This piece closes a drone's battery from below and also latches it into the craft. Players pull the battery by hand, without tools.

Datum: the craft's centre, z up. The battery's case is a cup of flame-retardant ABS with its rim at z −41.9 and its closed top at z −20.3: 28 mm wide, y −23 to 36.7, corners 2.2 mm, wall 1.1 mm, sides leaning in 0.6° upward. It must be closed for good. Two lithium cells, 52 g in all, stand on your piece, with their middle at y 10.

The craft has a ledge on each side, with its inner edge at x ±17, from z −24.5 to −22.9, across a slot 14.4 mm wide centred on y 2. Above the ledges there is room to x ±18.4 and z −20. Below them the sides are open to the fingers.

A hard landing puts 13 N on it, downward. Plan for 100,000 a year.

Fire safety and a permanent joint with the cup both point to the cup's own flame-retardant ABS, injection moulded and welded ultrasonically. A ridge 0.45 mm wide and 0.3 mm high runs under the middle of the cup's wall and melts first; a 0.6 mm lip inside locates the cup.

The floor is 1.3 mm thick. From its sides rise two leaves, 14 mm wide at the foot and 1.4 mm thick. Each is forked at the top and ends in two square barbs that hang 1.05 mm on the ledge. Square barbs don't cam out: only a pinch frees them. The cells' middle, at y 10, lies beyond even the rear barbs, at y 7, so in a hard landing the battery tips until its front end, at y −23, bears up against the craft's floor, 0.3 mm above the cup. The rear two then carry all 13 N and that push as well: 13 × 33/30 = 14.3 N, about 7 N each. With a lever of 1.5 mm that stresses their legs of the fork, 2.3 mm wide, to about 17 MPa; this ABS yields at about 40 MPa.

The grips, 7 mm wide, stand out below the ledges. The cup stops a leaf after about 1.4 mm, enough to free it and too little to break it. I expect a pinch of 5 to 10 N, to be tested, as is the thin floor at 13 N.

CAD program (build123d, mm):

```python
"""Battery lid. The battery's belly. Two forked leaves rise from it, and their barbs hang on the bay's keepers; pinching the grips frees it."""

import math
from build123d import *

DEEP_DRAFT = 0.6
BODY_W = 31
KEEPER_X, KEEPER_Z = 17, (-24.5, -22.9)
PACK_W, PACK_Y, PACK_Z, PACK_WALL, PACK_CORNER = 28, (-23, 36.7), (-43.2, -20.3), 1.1, 2.2
LID_T = 1.3
RIM_OF_PACK = PACK_Z[0] + LID_T
LID_LIP, DIRECTOR = 0.6, (0.45, 0.3)  # the weld's energy director: base, height
LEAF_Y, LEAF_W, LEAF_X, LEAF_T, LEAF_Z = 2, 14, 15.1, 1.4, (-40.8, -20.4)
LEAF_TAPER = 3  # of a leaf's edges and its fork, along which the mould's halves close
BARB_HOLD, BARB_LAND = 1.05, 0.4
GRIP_W, GRIP_Z, GRIP_X = 7, (-33.5, -27), (19.4, 18.9)


def level(z):
    return Plane.XY.offset(z)


def slab(x, y, z, mode=Mode.ADD, draft=0.0, turns=(0,)):
    """A block between two values of x, y and z, once for each turn about the z axis; with draft it narrows toward the second z."""
    long, wide, high = (abs(b - a) for a, b in (x, y, z))
    lean, way = high * math.tan(math.radians(draft)), math.copysign(1, z[1] - z[0])
    foot = Plane((min(x), max(y) if way > 0 else min(y), z[0]), x_dir=(1, 0, 0), z_dir=(0, -way, 0))
    block = Solid.make_wedge(long, high, wide, lean, lean, long - lean, wide - lean, foot)
    add([block.rotate(Axis.Z, turn) for turn in turns], mode=mode)


def about(middle, size):
    return middle - size / 2, middle + size / 2


def slope(height, draft=DEEP_DRAFT):
    return abs(height) * math.tan(math.radians(draft))


def oblong(width, y, corner, inset=0.0):
    """A plan with round corners between two values of y."""
    with BuildSketch() as plan:
        with Locations((0, sum(y) / 2)):
            RectangleRounded(width - 2 * inset, y[1] - y[0] - 2 * inset, corner - inset)
    return plan.sketch


def pack_plan(z, inset=0.0, corner=PACK_CORNER):
    """The outline of the battery's shell at height z."""
    return level(z) * oblong(PACK_W, PACK_Y, corner, inset + slope(max(0, z - RIM_OF_PACK)))


def leaf_room(x, top):
    """A block as wide as a latch's leaf."""
    slab(x, about(LEAF_Y, LEAF_W), (RIM_OF_PACK, top), draft=LEAF_TAPER)


def grip_room(bottom, mode):
    """A block as wide as a latch's grip, down from the leaf's tip."""
    slab(about(0, 2 * BODY_W), about(LEAF_Y, GRIP_W + 2 * slope(LEAF_Z[1] - GRIP_Z[1], LEAF_TAPER)), (LEAF_Z[1], bottom), mode, LEAF_TAPER)


def energy_director():
    """The ridge that the ultrasonic weld melts into the shell's rim."""
    tip, middle = RIM_OF_PACK + DIRECTOR[1], PACK_WALL / 2
    with BuildPart() as ridge:
        loft([pack_plan(RIM_OF_PACK, middle - DIRECTOR[0] / 2), pack_plan(tip, middle - 0.025)], ruled=True)
        loft([pack_plan(RIM_OF_PACK, middle + DIRECTOR[0] / 2), pack_plan(tip, middle + 0.025)], ruled=True, mode=Mode.SUBTRACT)
    return ridge.part


inner = lambda z: (LEAF_X + slope(z - LEAF_Z[0]), z)
outer = lambda z: (inner(z)[0] + LEAF_T, z)
catch, barb, wall, director = KEEPER_Z[1], KEEPER_X + BARB_HOLD, PACK_W / 2 + 0.15, energy_director()
with BuildPart() as grip:
    with BuildSketch(Plane.XZ):
        Polygon(inner(GRIP_Z[0]), *zip(GRIP_X, GRIP_Z), inner(GRIP_Z[1]), align=None)
    extrude(amount=LEAF_W, both=True)
    grip_room(GRIP_Z[0], Mode.INTERSECT)
with BuildPart() as room:
    leaf_room((0, BODY_W), LEAF_Z[1])
    grip_room(GRIP_Z[0], Mode.SUBTRACT)
with BuildPart() as latch:
    with BuildSketch(Plane.XZ) as profile:
        Polygon((wall, RIM_OF_PACK), (outer(LEAF_Z[0])[0], RIM_OF_PACK), outer(LEAF_Z[0]), outer(catch), (barb, catch), (barb, catch + BARB_LAND), (outer(LEAF_Z[1])[0] - 0.3, LEAF_Z[1]),
                inner(LEAF_Z[1]), inner(LEAF_Z[0]), (wall, LEAF_Z[0]), align=None)
        fillet(profile.vertices().sort_by_distance(inner(LEAF_Z[0]))[0], 0.6)
    extrude(amount=LEAF_W, both=True)
    add(room.part, mode=Mode.INTERSECT)
    add(grip.part)
with BuildPart() as lid:
    extrude(pack_plan(RIM_OF_PACK), amount=-LID_T)
    slab(about(0, 2 * outer(LEAF_Z[0])[0]), about(LEAF_Y, LEAF_W), (PACK_Z[0], RIM_OF_PACK))
    chamfer(lid.edges().group_by(Axis.Z)[0], 0.3)
    add([latch.part, latch.part.mirror(Plane.YZ)])
    with BuildSketch(level(RIM_OF_PACK)):  # a lip locates the shell
        add(oblong(PACK_W, PACK_Y, PACK_CORNER, PACK_WALL + 0.1))
        add(oblong(PACK_W, PACK_Y, PACK_CORNER, PACK_WALL + 0.1 + LID_LIP), mode=Mode.SUBTRACT)
    extrude(amount=LID_LIP)
    add(director)

result = lid.part
```
